This stud lets a dressing-table mirror tilt and stay put; each table has two, so 600 a year. Take as datum the face that rubs on a 1.5 mm fibre washer, 16 mm in outer diameter. Beyond that washer the stud turns in an 8.3 mm hole through 13 mm of wooden post, then passes a 1 mm washer with an 8.2 mm bore and drives a 2.5 mm washer with a slot 6.2 mm wide. An M4 x 10 screw, through springs 2.1 mm high on that last washer, pulls everything together with 190 N. On the mirror's side, a 10 mm wide bracket with a 6 mm reamed hole begins 14 mm from the datum; the pocket round it has 5.5 mm of radius, and the mirror's edge is 5.5 mm from the datum. Friction is 0.55 N m, and the stud bears about 30 N.

One turned brass piece does several jobs along its length. A collar, 16 mm across and 5 mm thick, rubs on the fibre washer and ends 0.5 mm short of the mirror's edge. A 10 mm neck runs on to a shoulder at 14 mm, with 0.5 mm free in the pocket. Past that, 10 mm of knurled end at 6.03 mm is pressed into the bracket.

The other way, an 8 mm journal turns in the post with 0.3 mm of play. It is 17 mm long and ends 1 mm inside the slotted washer, so the springs press on the washer, never on the stud. Flats 6 mm apart over the last 3.5 mm turn that washer with the stud, and the screw can't be worked loose by rubbing.

The journal's end is tapped M4, 11 mm deep. The screw enters 6.9 mm and has about 4 mm of thread to spare, so it can follow the 1 mm of wear that the slotted washer allows. Chamfers of 0.5 mm ease assembly.

The part in CadQuery (millimetres):

```python
"""Pivot stud. Fast in the bracket. Its journal turns in the post, and its collar rubs on the friction washer at z = 0."""

import cadquery as cq

FRAME_T = 22
COLLAR_D = 16
COLLAR_L = 5
PIVOT_SCREW = (4, 10)
TAP_DRILL = 3.3
TAP_DEPTH = 11
DRILL_DEPTH = 13
JOURNAL_D = 8
RECESS_DEPTH = 9
BREAK = 0.5
NECK_D, SHOULDER, BORE, TIGHT = 10, 14, 6, 0.03  # beyond the shoulder the stud is knurled and pressed into the bracket
KEY_W, KEY_H, TAKE_UP = 6, 3.5, 1  # flats on the journal's end, which stops short inside the keyed washer
FRICTION_T = 1.5
THRUST_T = 1
KEYED_T = 2.5
BRACKET_W = 10
JOURNAL_L = FRICTION_T + FRAME_T - RECESS_DEPTH + THRUST_T + KEYED_T - TAKE_UP

result = (
    cq.Workplane("XY")
    .circle(COLLAR_D / 2)
    .extrude(COLLAR_L)
    .edges("%CIRCLE")
    .chamfer(BREAK)
    .union(cq.Workplane("XY").circle(NECK_D / 2).extrude(SHOULDER))
    .union(cq.Workplane("XY").circle((BORE + TIGHT) / 2).extrude(SHOULDER + BRACKET_W))
    .union(cq.Workplane("XY").circle(JOURNAL_D / 2).extrude(-JOURNAL_L))
    .faces("<Z or >Z")
    .edges()
    .chamfer(BREAK)
    .faces("<Z")
    .workplane()
    .hole(TAP_DRILL, DRILL_DEPTH)
    .faces("<Z")
    .workplane()
    .hole(PIVOT_SCREW[0], TAP_DEPTH)
    .faces("<Z")
    .workplane()
    .rarray(KEY_W + JOURNAL_D, 1, 2, 1)
    .rect(JOURNAL_D, JOURNAL_D)
    .cutBlind(-KEY_H)
)
```
